Three leads, each 2.6 mm across, come out of the lower end of a fixed hollow shaft, each in glass sleeving 5 mm across with a 4 mm bore. The sleeving begins inside the part, 1 mm below its top. The part wanted here guides them out, keeps them off the steel edge and grips the sleeving.

The shaft's bore is 16 mm, with a 0.5 mm chamfer at its mouth. Liquid sealant is later poured into the bore from above, so the part must also close the bore until that has set. Nuts with an M27 x 1.5 thread, 25.4 mm inside, are put on afterwards and have to pass over it. So must the tab washer between them, whose inner tab reaches in to 11.5 mm from the shaft's axis. It stays outdoors for years, and nothing moves. 3,000 a year.

Closing a bore and gripping soft sleeving both call for rubber. Silicone lasts outdoors, and moulding gives all the shapes at once.

The plug is 16.8 mm across and 10 mm long, so the 16 mm bore squeezes it by 0.8 mm and no sealant runs past its outside. Its last 2 mm taper to 15 mm to start it in the bore.

A flange 22 mm across and 3.5 mm thick stops it at the shaft's end and covers the edge, yet passes through the nuts with 1.7 mm all round. Its outer rim is rounded to 1 mm. A 24 mm flange would pass the nuts too, but at 12 mm from the axis it would stand 0.5 mm in the way of the tab washer's inner tab. At 22 mm it clears the tab by 0.5 mm and still covers the bore's 17 mm mouth.

Three 4.8 mm holes grip the 5 mm sleeving. They lie evenly on a 7.4 mm circle, with 1.6 mm of rubber between them and 2.3 mm to the outside, so each lead is held apart from the others and from the steel.

A grip on the sleeving alone wouldn't close the bore: the sleeving leaves 0.7 mm all round each lead, and liquid sealant would run out through it. So the top 1 mm of each hole narrows to 2.4 mm, to grip the 2.6 mm lead itself above the sleeving's end.

The model, in build123d:

```python
"""Lead bush."""

from build123d import *

BORE_R = 8
LEAD_D = 2.6
SLEEVING_D = 5
BUSH_R, BUSH_T, BUSH_L = 11, 3.5, 10  # the flange clears the tab washer's inner tab
SLEEVING_TOP = BUSH_L - 1
BUSH_HOLES = [place.position for place in PolarLocations(3.7, 3, -30)]


def turned(*points):
    """A solid of revolution from (radius, height) corners."""
    with BuildPart(mode=Mode.PRIVATE) as solid:
        with BuildSketch(Plane.XZ):
            Polygon(*points, align=None)
        revolve()
    return solid.part


plug = BORE_R + 0.4  # squeezed in the bore
with BuildPart() as bush:
    add(turned((0, -BUSH_T), (BUSH_R, -BUSH_T), (BUSH_R, 0), (plug, 0), (plug, BUSH_L - 2), (plug - 0.9, BUSH_L), (0, BUSH_L)))
    fillet(bush.edges().group_by(Axis.Z)[0], 1)
    with Locations(BUSH_HOLES):
        Hole(LEAD_D / 2 - 0.1)  # grips the lead above the sleeving, to hold back the sealant
        Cylinder(SLEEVING_D / 2 - 0.1, 2 * SLEEVING_TOP, mode=Mode.SUBTRACT)  # grips the sleeving

result = bush.part
```
